A worn forearm prosthesis has a charging socket in its shell, and the socket's mouth must stay closed against sweat and rain between charges. Design the closure.

- The socket's body is 8 mm in diameter. Its flange, 10 mm across and 1.2 mm thick, is held 1.0 mm above a flat land 12 mm across.
- The mouth is 5 mm in diameter and 5.2 mm deep from the flange's face.
- The closure can't be lost, and leaves the mouth clear while a charger is plugged in.
- The wearer opens it with one finger of the other hand, every day.
- It is fitted together with the socket, without extra parts.
- 500 a year.

A plug that can't be lost wants a tether, and one silicone moulding can be plug, tether and anchor at once. The anchor is a ring, 8 mm bore, 12 mm outside and 1 mm thick. It fills the gap under the socket's flange, which overlaps it by 1 mm all round. That alone doesn't keep it from being lost: nothing squeezes the ring, and its bore slips over the flange once it stretches by 25%, from 8 to 10 mm. In soft silicone of 2 MPa, with a section of 2 mm², that is a tension of 1 N, so a tug of about 2 N on the strap would pull the cap off. So the ring is also bonded to the land, with primer and silicone adhesive, as the socket is fitted. A tug then has to peel the bond across the strap's 4 mm, which at a modest 2 N per mm takes 8 N.

The plug has a 4.8 mm stem, which reaches 2.7 mm in, with a tapered nose to find the hole. Round it runs a bead of 5.4 mm, 0.8 mm wide and 0.3 mm under the lid, which seals the mouth. A plain plug of 5.1 mm, 0.1 over the mouth, is too little: a silicone moulding of this size varies by about 0.15 mm either way, so a small plug is 4.95 mm, sits loose in the mouth and lets rain in. The smallest bead is still 0.25 over the mouth. An 8 mm lid rests on the flange. A tab stands 3.5 mm past the lid's edge for a fingertip.

The strap is 4 mm wide and 1 mm thick, and loops out to the side before it returns to the lid. That gives it length to swing clear of the mouth. I mould it in the closed position, so at rest it doesn't pull the plug out. The mould parts along the strap's middle, and a slide cores the ring. The bead lies just above the ring, so the mould's halves shape it and the slide draws out freely.

The part in FreeCAD (millimetres):

```python
"""Charging cap. A plug on a tether. Its ring is bonded to the land under the socket's flange, so the strap leaves the mouth clear. Z is across the strap."""

import FreeCAD as App
import Part
from FreeCAD import Vector

PORT_D = 8
PORT_MOUTH = 5
PORT_FLANGE = (10, 1.2)

ORIGIN = Vector(0, 0, 0)
Y_AXIS = Vector(0, 1, 0)


def spun(*corners):
    """A body of revolution about Y through corners (radius, y)."""
    points = [Vector(r, y, 0) for r, y in corners]
    return Part.Face(Part.makePolygon(points + points[:1])).revolve(ORIGIN, Y_AXIS, 360)


def spline(points):
    curve = Part.BSplineCurve()
    curve.interpolate(points)
    return curve


CAP_RING, CAP_LID, CAP_WIDTH, CAP_THICK = 12, 8, 4, 1
PORT_TOP = CAP_THICK + PORT_FLANGE[1]
CAP_STRAP = [(5.6, 0.6), (7.2, 1.8), (9.2, 4.4), (9, 7.4), (6.2, 8.2), (3.8, 5.8), (1.2, 2.8)]
CAP_STEM, CAP_BEAD = PORT_MOUTH - 0.2, (PORT_MOUTH + 0.4, 0.8, 0.3)  # the bead seals the mouth: its diameter, its width, and how far it lies under the lid


def make_ring(bore, outside, height):
    ring = Part.makeCylinder(outside / 2, height, ORIGIN, Y_AXIS)
    return ring.cut(Part.makeCylinder(bore / 2, height, ORIGIN, Y_AXIS))


curve = spline([Vector(x, y, 0) for x, y in CAP_STRAP])
middle = curve.toShape()
stations = [curve.parameterAtDistance(curve.length() * k / 24, curve.FirstParameter) for k in range(25)]
sides = [[middle.valueAt(u) + Vector(0, 0, side * CAP_THICK / 2).cross(middle.tangentAt(u)) for u in stations] for side in (-1, 1)]
profile = Part.Wire([
    spline(sides[0]).toShape(),
    Part.makeLine(sides[0][-1], sides[1][-1]),
    spline(sides[1]).toShape(),
    Part.makeLine(sides[1][0], sides[0][0]),
])
strap = Part.Face(profile).extrude(Vector(0, 0, CAP_WIDTH)).translated(Vector(0, 0, -CAP_WIDTH / 2))

ring = make_ring(PORT_D, CAP_RING, CAP_THICK)

plug, top = CAP_STEM / 2, PORT_TOP + 1.2
stopper = spun((0, -0.5), (plug - 0.5, -0.5), (plug, 0.2), (plug, PORT_TOP), (CAP_LID / 2, PORT_TOP), (CAP_LID / 2, top), (0, top))

bead, width, under = CAP_BEAD
seal = Part.makeTorus((bead - width) / 2, width / 2, Vector(0, PORT_TOP - under - width / 2, 0), Y_AXIS)

# the tab that lifts it
tab = Part.makeBox(CAP_LID - 0.5, CAP_THICK, CAP_WIDTH, Vector(-CAP_LID + 0.5, top - CAP_THICK, -CAP_WIDTH / 2))

result = strap.multiFuse([ring, stopper, seal, tab]).removeSplitter()
Part.show(result)
```
